Magnets pass a thruster's torque from its dry motor housing to the propeller; this piece seals the housing between them, with sea water at 30 bar outside. All distances run aft from the housing's end face. The housing, of anodised aluminium with a zinc anode, is 63 mm across, with a 44 mm bore 14 mm deep and four M4 threads on a 53 mm circle; the same screws hold a support plate, bored 30.4 mm, behind this piece. The inner magnets, 26 mm in diameter, reach 49 mm aft. The outer ones, bored 31 mm, turn from 19 to 49 mm. Ahead of them a laminate ring in the propeller's hub, bored 30.2 mm, turns from 15 to 19 mm. The propeller runs on this piece too: its bush, bored 12.05 mm, lies from 56.2 to 71.8 mm and pushes forward with up to 150 N, and an M8 nut on an 8.4 x 24 x 2 mm washer keeps it on. 600 a year are needed.

The wall must fit between 26 and 30.2 mm, carry 30 bar and cost the magnets little. Titanium grade 2 is non-magnetic, conducts poorly, so eddy currents stay small, and lives in sea water uncoated. It speeds the corrosion of aluminium that it touches, so the housing's zinc anode must be renewed before it is used up.

The can is 30 mm outside and 27.6 mm inside. That leaves 0.8 mm to the inner magnets, 0.5 mm to the outer and 0.1 mm to the hub's ring, which so touches before the magnets do. Hoop stress in the 1.2 mm wall is 3 x 15 / 1.2 = 38 MPa, and a long tube of this section would collapse only near 170 bar.

A 6 mm flange seats on the housing. Its 43.95 mm spigot carries an O-ring, and at 30 bar the sea presses the joint shut with 4.6 kN. Near the surface it hardly does, so there the four screws must hold it.

Behind the can's 4 mm end stands an 11.95 mm stub for the bush, then an M8 stud. A plain 1.6 mm land centres the washer, which the nut clamps on the stub's shoulder, so the bush keeps its play. Stub and can are turned in one chucking, so the propeller runs true to the can.

CAD program (build123d, mm):

```python
"""Barrier. The fixed can between the coupling's magnets; the propeller runs on its stub. z runs forward from the housing's end face, so what lies aft of it is negative"""

import math
from collections import namedtuple
from build123d import *

POD_D = 63
SLIDE_PLAY = 0.05
CLEARANCE = {3: 3.4, 4: 4.5, 5: 5.5, 6: 6.6, 8: 9}  # ISO 273 holes


def cos(degrees):
    return math.cos(math.radians(degrees))


def sin(degrees):
    return math.sin(math.radians(degrees))


def polar(radius, degrees):
    return radius * cos(degrees), radius * sin(degrees)


def facing(origin, way, across):
    """A place whose z points along way and whose x along across."""
    return Plane(origin, across, way).location


def under(x, y, z):
    """A place that looks down."""
    return facing((x, y, z), (0, 0, -1), (1, 0, 0))


def below(place, depth):
    return place * Pos(0, 0, -depth)


Turning = namedtuple("Turning", "corners grooves threads", defaults=((), ()))
Groove = namedtuple("Groove", "d z width inside", defaults=(False,))
Screwed = namedtuple("Screwed", "d pitch start end male")
Drilling = namedtuple("Drilling", "place d depth through tap pitch thread sink spot spot_depth reamed", defaults=(False, 0, 0, 0, 0, 0, 0, False))
Gland = namedtuple("Gland", "cord depth width")  # static O-ring glands: about 20% squeeze, filled to 85% at most
MID_GLAND = Gland(2, 1.55, 2.65)


def bevel(size):
    return chamfer, size


def gland(seal, d, z):
    return Groove(d - 2 * seal.depth, z, seal.width)


def half_section(corners):
    """A turned piece's half section through (diameter, z) corners; a third entry bevels or rounds that corner."""
    with BuildSketch(Plane.XZ) as section:
        Polygon(*[(d / 2, z) for d, z, *_ in corners], align=None)
        for d, z, *edge in corners:
            for shape, size in edge:
                shape(section.vertices().sort_by_distance((d / 2, z, 0))[0], size)
    return section.sketch


def ring_section(inner, outer, z0, z1):
    return half_section([(inner, z0), (outer, z0), (outer, z1), (inner, z1)])


def turn(turning):
    """Revolves a section about z and cuts its grooves."""
    revolve(half_section(turning.corners), Axis.Z)
    outside = max(corner[0] for corner in turning.corners) + 2
    for d, z, width, inside in turning.grooves:
        revolve(ring_section(*((0, d) if inside else (d, outside)), z, z + width), Axis.Z, mode=Mode.SUBTRACT)


def plain(place, d, depth, through=True, spot=(0, 0)):
    return Drilling(place, d, depth, through, spot=spot[0], spot_depth=spot[1])


def drill(holes, proud=2.5):
    """Cuts drilled, tapped, countersunk and spot-faced holes; blind ones end in the drill's point."""
    for hole in holes:
        mouth = hole.spot or hole.sink or hole.tap or hole.d
        corners = [(0, proud), (mouth, proud)]
        if hole.spot:
            corners += [(hole.spot, -hole.spot_depth), (hole.tap or hole.d, -hole.spot_depth)]
        if hole.sink:
            corners += [(hole.sink, 0), (hole.d, (hole.d - hole.sink) / 2)]
        if hole.tap:
            corners += [(hole.tap, -hole.thread), (hole.d, -hole.thread)]
        corners += [(hole.d, -hole.depth), (0, -hole.depth - 0.3 * hole.d)]
        add(Solid.revolve(half_section(corners).face(), 360, Axis.Z).moved(hole.place), mode=Mode.SUBTRACT, clean=False)


BARRIER_SEAT = 44
FLANGE_T, CAN_D, CAN_BORE, CAN_END, STUB_D, STUB_END, STUD_END = 6, 30, 27.6, -56, 12, -72, -85
WASHER_LAND = 1.6  # centres the propeller's washer; the nut's 5 N m press it on the stub's shoulder at 70 MPa
SPIDER_T = 7.94
SPIDER_PCD = 53
DIAGONALS = (45, 135, 225, 315)
SPIDER_Z = -FLANGE_T - SPIDER_T
SPIDER_SCREWS = [under(*polar(SPIDER_PCD / 2, a), SPIDER_Z) for a in DIAGONALS]
BARRIER_SEAL_Z = 4
BARRIER = Turning([
    (0, STUD_END), (8, STUD_END, bevel(0.8)), (8, STUB_END), (STUB_D - SLIDE_PLAY, STUB_END, bevel(0.3)), (STUB_D - SLIDE_PLAY, CAN_END), (CAN_D, CAN_END, bevel(0.8)), (CAN_D, -FLANGE_T),
    (POD_D, -FLANGE_T, bevel(0.3)), (POD_D, 0, bevel(0.3)), (BARRIER_SEAT - SLIDE_PLAY, 0), (BARRIER_SEAT - SLIDE_PLAY, 12, bevel(0.8)),
    (36, 12, bevel(0.5)), (36, 0), (CAN_BORE, -2), (CAN_BORE, CAN_END + 4), (0, CAN_END + 4)],
    [gland(MID_GLAND, BARRIER_SEAT, BARRIER_SEAL_Z), Groove(6.2, STUB_END - WASHER_LAND - 2.5, 2.5)], [Screwed(8, 1.25, STUD_END, STUB_END - WASHER_LAND - 2.5, True)])
BARRIER_HOLES = [plain(below(place, SPIDER_T), CLEARANCE[4], FLANGE_T + 1) for place in SPIDER_SCREWS]

with BuildPart() as barrier:
    turn(BARRIER)
    drill(BARRIER_HOLES, 1)

result = barrier.part
```
